A hand dispenser moves its syringe piston with a straight rod, which a tilting plate grips at any point and pushes down by one dose.

Heights are from the top of the piston's head, with the piston at the bottom. The rod rises 52 mm from there.

- Lower end: a plastic collar is moulded on, up to 15.6 mm high. It needs 2 mm of plastic under the rod and must not pull off.
- Fixed guide: 3.2 mm bore at 68 mm. Above it is an O-ring of 3 mm bore, through which the rod is pushed from below.
- Gripping plate: hardened, 3.04 mm hole, at 93 to 95.5 mm. Up to 23 N acts on it 10.5 mm off the axis, and the hole's two contacts are 1.5 mm apart in height.
- Carriage: 3.2 mm bore, ending at 99.8 mm at its highest, which the rod never leaves.
- The button's stem comes down to 163.5 mm, and the raised rod stays below it.
- Use at 4 to 40 °C, without corrosion. Yearly need: 10,000.

Gripping decides the material. The plate's two contacts each press with 23 × 10.5/1.5 = 160 N on a very small area. I estimate 2,000 MPa or more there, which would dent a soft rod, and the dents would upset later doses. So the rod is 420 stainless, turned, hardened and then ground centreless. Its life under the plate still has to be tested.

The diameter is 3 mm, which leaves 0.04 mm in the plate's hole. The surface is plain wherever the plate can grip, because a dose may start at any height.

The length is 102 mm. With the piston down, the top stands at 104 mm, about 4 mm beyond the carriage's bore. Raised, it reaches 156 mm and stays 7.5 mm below the button's stem.

Two grooves, 2 mm wide and 0.4 mm deep, lie inside the collar and key it. They are cut while the steel is soft. Both ends have 0.4 mm chamfers, and the upper one lets the rod enter the O-ring without cutting it.

The part in OpenSCAD (millimetres):

```openscad
// Retainer shaft. z = 0 is its lower end, 2 mm above the top of the piston's head.

$fn = 96;

ROD_D = 3;
ROD_L = 102;
ROD_GROOVES = [2, 6];
GROOVE_W = 2;
GROOVE_DEPTH = 0.4;
CHAMFER = 0.4;
eps = 0.01;

r = ROD_D / 2;

module rod() {
    rotate_extrude()
        polygon([
            [0, 0],
            [r - CHAMFER, 0],
            [r, CHAMFER],
            [r, ROD_L - CHAMFER],
            [r - CHAMFER, ROD_L],
            [0, ROD_L]
        ]);
}

module groove() {
    rotate_extrude()
        translate([r - GROOVE_DEPTH, 0])
            square([GROOVE_DEPTH + eps, GROOVE_W]);
}

difference() {
    rod();
    for (z = ROD_GROOVES)  // key the collar
        translate([0, 0, z])
            groove();
}
```
